Design the axle for the friction knee of a flap stay, which has to keep its grip without anyone adjusting it. Taking the lower link's outer face as zero, the axle is anchored in a 5.2 mm hole through that 2 mm link and carries, going outward, a nylon washer 2 mm thick with a 10.5 mm bore, a 2 mm upper link with a 10.2 mm hole that turns on it, and three disc springs in series with 10.2 mm bores, the last one with its inner rim outward. Each spring is 1.35 mm high when free and gives about 740 N at 0.95 mm; the next cabinet starts 17.6 mm from zero, the room is indoors but unheated, and 1,200 axles are needed a year.

A nut would let the spring force be changed, so a fixed length has to set it. The shoulder is as long as the stack at its working height: 2 + 2 + 3 x 0.95 = 6.85 mm. An error of 0.1 mm is shared by three springs, about 0.03 mm of each one's 0.4 mm travel, so the force shifts by less than 10%.

The shoulder is 10 mm across, a running fit in the 10.2 mm bores. Its step down to a 5 mm tail seats on the lower link. The tail passes through and is upset behind to a head 7.5 mm across and 2.5 mm high. It carries 740 / 19.6 = 38 N/mm².

The outer head only has to catch the last spring's inner rim, so 14 mm is enough: it covers 1.9 mm all round the bore. At 2 mm thick it ends 8.85 mm from the link, well inside the room.

At 1,200 a year, turning avoids heading tools and holds the shoulder's length. C10C is soft enough to upset; zinc plating protects it.

CAD program (OpenSCAD, mm):

```openscad
// Knee rivet.

$fn = 96;

T = 2;
FRICTION_T = 2;
DISCS = 3;
DISC_FREE = 1.35;
DISC_TRAVEL = 0.4;
DISC_H = DISC_FREE - DISC_TRAVEL;
KNEE_TAIL = 5;
KNEE_RIVET = [14, 2, 10, DISCS * DISC_H + T + FRICTION_T, KNEE_TAIL];
// a rivet's closing head, in diameters of its tail
UPSET_D = 1.5;
UPSET_H = 0.5;

// The shoulder stands on z = 0; the tail passes through one sheet and is upset behind it.
module shoulder_rivet(head_d, head_h, d, length, tail, upset = true) {
    end_d = upset ? UPSET_D * tail : tail;
    end_h = upset ? UPSET_H * tail : pow(UPSET_D, 2) * UPSET_H * tail;

    rotate_extrude()
        union() {
            translate([0, -T - end_h]) square([tail / 2, T + end_h + length]);
            translate([0, -T - end_h]) square([end_d / 2, end_h]);
            square([d / 2, length]);
            translate([0, length]) square([head_d / 2, head_h]);
        }
}

shoulder_rivet(KNEE_RIVET[0], KNEE_RIVET[1], KNEE_RIVET[2], KNEE_RIVET[3], KNEE_RIVET[4]);
```
